Where a robot's tool shaft leaves the forearm, the turning nut that guides it hangs out below and needs a housing. Heights count downward from the forearm's underside.

The nut's bearing ring, Ø62, comes down through the forearm to 26.5 mm. The nut itself, Ø44, reaches 40.5 mm. Six M4 screws on Ø71 come down through the ring's flange and the forearm, and reach 8 mm below it; they must find their threads in this part. At its lower end the part holds a guard sleeve by its 12 mm long end, threaded M36 x 1.5, in line with the shaft.

Two guide rods slide past, with their surfaces 61 mm from the axis. There are 70 mm of height to use. The ring's flange passes the shaft's side loads to the forearm. This part bears the pull of the six screws, the sleeve, a rubber boot and the odd knock. Dust must stay out. 400 a year.

Sleeve and shaft must be in line, so the Ø62 seat and the M36 thread are cut in one chucking. That makes it a turned part. 6061 is ample for M4 threads and a guard.

The seat slips over the nut's bearing ring, which centres the housing without a separate spigot. The cup is 54 mm high: a bore 42 mm deep, which clears the nut's end by 1.5 mm, and a 12 mm floor that gives the sleeve's thread its full length.

The lower body is Ø74, with a 6 mm wall. That is too thin for threads on Ø71, so the upper 25 mm widen to Ø82. This leaves 2.5 mm of metal inside each M4 thread and 3.5 mm outside. It also stays 20 mm clear of the guide rods. The threads are 10 mm deep for 8 mm of screw, and blind, so no dust gets in through them.

CAD program (OpenSCAD, mm):

```openscad
// Spline housing. z counts upward from its lower face; the forearm's underside lies at z = 54.

$fn = 180;
eps = 0.01;

LEAD = 0.5;  // lead-in chamfer of seats and spigots
FORE_Z = 417;
ROTARY_D = 62;
ROTARY_SCREWS_D = 71;
HOUSING_Z = 363;
HOUSING_D = 74;
HOUSING_FLANGE_D = 82;
HOUSING_STEP = 29;
HOUSING_FLOOR = 12;
HOUSING_CHAMFER = 1;
SLEEVE_THREAD = 36;

M4 = 4;
M4_PITCH = 0.7;
M4_CORE = 3.3;

top = FORE_Z - HOUSING_Z;

module circle_of(diameter, count, start = 0) {
    for (k = [0 : count - 1])
        rotate([0, 0, start + 360 * k / count])
            translate([diameter / 2, 0, 0])
                children();
}

// Blind thread from mouth down to end, drilled two pitches deeper.
module tapped(size, core, pitch, mouth, end) {
    translate([0, 0, end])
        cylinder(d = size, h = mouth - end + eps);
    translate([0, 0, end - 2 * pitch])
        cylinder(d = core, h = 2 * pitch + eps);
}

module housing() {
    rotate_extrude()
        polygon([
            [SLEEVE_THREAD / 2, 0],
            [HOUSING_D / 2 - HOUSING_CHAMFER, 0],
            [HOUSING_D / 2, HOUSING_CHAMFER],
            [HOUSING_D / 2, HOUSING_STEP],
            [HOUSING_FLANGE_D / 2 - LEAD, HOUSING_STEP],
            [HOUSING_FLANGE_D / 2, HOUSING_STEP + LEAD],
            [HOUSING_FLANGE_D / 2, top - LEAD],
            [HOUSING_FLANGE_D / 2 - LEAD, top],
            [ROTARY_D / 2 + LEAD, top],
            [ROTARY_D / 2, top - LEAD],
            [ROTARY_D / 2, HOUSING_FLOOR],
            [SLEEVE_THREAD / 2, HOUSING_FLOOR]
        ]);
}

difference() {
    housing();
    circle_of(ROTARY_SCREWS_D, 6, 30)
        tapped(M4, M4_CORE, M4_PITCH, top, top - 10);
}
```
